- Shuts one supply of a shower valve when turned with a screwdriver from the front. Heights count from the seat, a flat face round an 8 mm hole through which water rises.
- Carries a bought EPDM washer, 12 mm across, 2.5 thick, with a 4 mm hole. The washer must lift 6 mm and be squeezed 0.4 mm when shut.
- Bonnet: 12.5 mm bore from 8 mm, at full size from 9.1 mm, ending in a shoulder at 18.5 mm. An M8 x 1 thread runs from there to its top at 29 mm.
- Seals in that bore with a 10 x 1.5 O-ring in every position.
- Inserted from below; the shoulder stops it when open.
- The slot must stay above the bonnet when shut.
- Thrust at 34 bar proof: 3.4 x π/4 x 12.5² = 417 N.
- Always wet below the O-ring; 100,000 a year.

At 1 mm pitch, 6 mm of lift and 0.4 mm of squeeze make 6.4 turns, few enough for a screwdriver.

The piston is 12.4 mm across and 10 mm high. Its O-ring groove lies 7 to 9 mm above the washer. In the shut position that puts its lower edge at 9.1 mm, exactly where the bonnet's full bore begins. The root is 10.1 mm, for a 20 per cent squeeze.

When open, the piston's top backs against the bonnet's shoulder, which also keeps pressure from driving the spindle out.

Above comes a 2 mm thread relief of 6.6 mm diameter. It is the thinnest section in the path of the thrust, and carries 417 N over 34 mm², or 12 MPa. The M8 x 1 thread runs on to 29.5 mm. Shut, the top stands 2.6 mm above the bonnet, and the 1.5 mm deep slot stays clear.

A 4 mm stud with a 5.2 mm barb holds the washer, which is stretched over it. The barb enters the 8 mm seat freely.

CW617N bar is turned, then slotted.

The part in FreeCAD (millimetres):

```python
"""Stop spindle. Its origin is the face that carries the washer."""

import FreeCAD as App
import Part
from FreeCAD import Vector

THREAD_DEPTH = 0.7  # chamfers and reliefs of the 1 mm threads
GLAND = 1.2
GROOVE = 2
BONNET_BORE = 12.5
SPINDLE_THREAD = 8
PISTON_H = 10
PISTON_GROOVE_Z = 7
SPINDLE_H = 29.5
STUD_D = 4
WASHER_T = 2.5
DRIVER_SLOT = 1.5
PISTON_D = BONNET_BORE - 0.1
STUD_BARB = [(STUD_D / 2 - 0.3, -WASHER_T - 1.8), (STUD_D / 2 + 0.6, -WASHER_T - 0.4)]


r, root, stud, thread = PISTON_D / 2, BONNET_BORE / 2 - GLAND, STUD_D / 2, SPINDLE_THREAD / 2
low, high, relief, neck = PISTON_GROOVE_Z, PISTON_GROOVE_Z + GROOVE, PISTON_H + GROOVE, thread - THREAD_DEPTH
points = [(0, STUD_BARB[0][1]), *STUD_BARB, (STUD_BARB[1][0], -WASHER_T), (stud, -WASHER_T), (stud, 0), (r, 0), (r, low), (root, low), (root, high), (r, high),
          (r, PISTON_H), (neck, PISTON_H), (neck, relief), (thread, relief), (thread, SPINDLE_H - THREAD_DEPTH), (neck, SPINDLE_H), (0, SPINDLE_H)]
profile = Part.makePolygon([Vector(x, 0, z) for x, z in points + points[:1]])
spindle = Part.Face(profile).revolve(Vector(0, 0, 0), Vector(0, 0, 1), 360)

slot_length = SPINDLE_THREAD + 1
slot = Part.makeBox(slot_length, DRIVER_SLOT, 2 * DRIVER_SLOT,
                    Vector(-slot_length / 2, -DRIVER_SLOT / 2, SPINDLE_H - DRIVER_SLOT))
spindle = spindle.cut(slot)

result = spindle
Part.show(result)
```
